An encoder sits in a round chamber at the back of a servo motor, and this part closes that chamber against dust while allowing service. It lies in a recess 80 mm across and 3.3 mm deep, which widens by two 12 mm circles centred 34 mm to each side and 15 mm below the axis. Four bosses with M3 threads, each 6.6 mm wide, stand on a 66 mm circle at 45°, their tops level with the recess floor. A 1 mm rubber seal, 73.4 mm inside, lies on the floor outside the bosses and should be squeezed to 0.8 mm. The encoder is 50 mm across and ends 4.2 mm below the floor; its plug, within 23 mm of the axis, ends 2.7 mm below it. Nothing may stand behind the recess except screw heads. The only loads are the seal's pressure and knocks in handling; 10,000 are needed a year.

The seal decides the shape. If the screws pressed on rubber alone, the squeeze would depend on the fitter, so the underside has a step 0.8 mm high and 71.2 mm across. It lands on the four bosses, metal to metal, and leaves exactly 0.8 mm for the seal outside it.

I die cast the part in A380 and mill only the step and the sealing face. The plate is 2.5 mm thick, which with the step fills the 3.3 mm recess and ends flush. Its outline follows the recess with 0.3 mm of play, but about 0.2 mm at the four inner corners where its circles meet, which are rounded to 1 mm.

A ring-shaped rib, 56 mm outside, stiffens the plate between screws that are 47 mm apart. It reaches 2.5 mm below the sealing face and stays 2.5 mm clear of the encoder's end. The 3.4 mm screw holes lie inside the seal line, so the screws need sealing heads.

The part in FreeCAD (millimetres):

```python
"""Rear cover. Z = 0 is the sealing face, 0.8 above the recess floor, on the chamber's axis; Z points out of the recess and Y up."""

import math
import FreeCAD as App
import Part
from FreeCAD import Vector

STOCK = 0.4
CORE_DRAFT = 3
CAST_R = 0.8
M3_CLEAR = 3.4
COVER_D = 79.4
COVER_T = 2.5
COVER_PLAY = 0.6
COVER_CIRCLE = 66
COVER_RIB = 56
COVER_STEP = 71.2
LOBES = [(-34, -15), (34, -15)]
LOBE_D = 12
GASKET_GAP = 0.8


def section(*points):
    """A half section for a revolve about Z: corners (r, z), or (r, z, fillet radius)."""
    places = [Vector(p[0], 0, p[1]) for p in points]
    edges, joints = [], []
    for i, (r, z, *radius) in enumerate(points):
        corner = places[i]
        if radius:
            back = (places[i - 1] - corner).normalize()
            ahead = (places[(i + 1) % len(places)] - corner).normalize()
            half = back.getAngle(ahead) / 2
            start = corner + back * (radius[0] / math.tan(half))
            end = corner + ahead * (radius[0] / math.tan(half))
            middle = corner + (back + ahead).normalize() * (radius[0] / math.sin(half) - radius[0])
            joints.append((start, middle, end))
        else:
            joints.append((corner, None, corner))
    for i, (start, middle, end) in enumerate(joints):
        edges.append(Part.LineSegment(joints[i - 1][2], start).toShape())
        if middle is not None:
            edges.append(Part.Arc(start, middle, end).toShape())
    return Part.Face(Part.Wire(edges))


def revolved(face):
    return face.revolve(Vector(0, 0, 0), Vector(0, 0, 1), 360)


def toward(start, target, distance):
    return start + (target - start).normalize() * distance


def cover_outline(z):
    """The drafted outline at height z: a disc with two lobes, with an arc about each corner where they meet."""
    inset = (z + STOCK) * math.tan(math.radians(CORE_DRAFT))
    disc, small = COVER_D / 2, (LOBE_D - COVER_PLAY) / 2
    centre = Vector(0, 0, z)
    arcs = []
    for x, y in LOBES:
        lobe = Vector(x, y, z)
        reach, angle = math.hypot(x, y), math.atan2(y, x)
        turn = math.acos((disc**2 + reach**2 - small**2) / (2 * disc * reach))
        joins = []
        for a in (angle - turn, angle + turn):
            corner = Vector(disc * math.cos(a), disc * math.sin(a), z)
            on_disc, on_lobe = toward(centre, corner, disc - inset), toward(lobe, corner, small - inset)
            joins.append((on_disc, toward(corner, (on_disc + on_lobe) * 0.5, inset), on_lobe))
        first, last = joins
        arcs += [first, (first[2], toward(lobe, centre, inset - small), last[2]), last[::-1]]
    bottom = (arcs[2][2], Vector(0, inset - disc, z), arcs[3][0])
    top = (arcs[5][2], Vector(0, disc - inset, z), arcs[0][0])
    return Part.Wire([Part.Arc(*a).toShape() for a in arcs[:3] + [bottom] + arcs[3:] + [top]])


def cover_casting():
    """The casting, with the sealing face already machined to Z = 0."""
    rib, step, land, crest = COVER_RIB / 2, COVER_STEP / 2 + STOCK, -GASKET_GAP - STOCK, -COVER_T
    casting = Part.makeLoft([cover_outline(0), cover_outline(COVER_T)], True, True)
    casting = casting.makeFillet(0.8, [e for e in casting.Edges if e.CenterOfMass.z > COVER_T - 0.01])
    casting = casting.fuse(revolved(section((0, 0), (step + 0.1, 0), (step, land), (rib - 0.1, land), (rib - 0.3, crest), (0, crest)))).removeSplitter()
    return casting.cut(revolved(section((0, 0), (rib - 2.7, 0, CAST_R), (rib - 2.4, crest), (0, crest))))


cover = cover_casting()
# the step lands on the four bosses and so sets the gasket's squeeze
cover = cover.cut(revolved(section((COVER_RIB / 2, -GASKET_GAP), (COVER_STEP / 2, -GASKET_GAP), (COVER_STEP / 2, 0), (COVER_D, 0), (COVER_D, -COVER_T), (COVER_RIB / 2, -COVER_T))))
for angle in (45, 135, 225, 315):
    a = math.radians(angle)
    place = Vector(COVER_CIRCLE / 2 * math.cos(a), COVER_CIRCLE / 2 * math.sin(a), -2 * COVER_T)
    cover = cover.cut(Part.makeCylinder(M3_CLEAR / 2, 4 * COVER_T, place))

result = cover.removeSplitter()
Part.show(result)
```
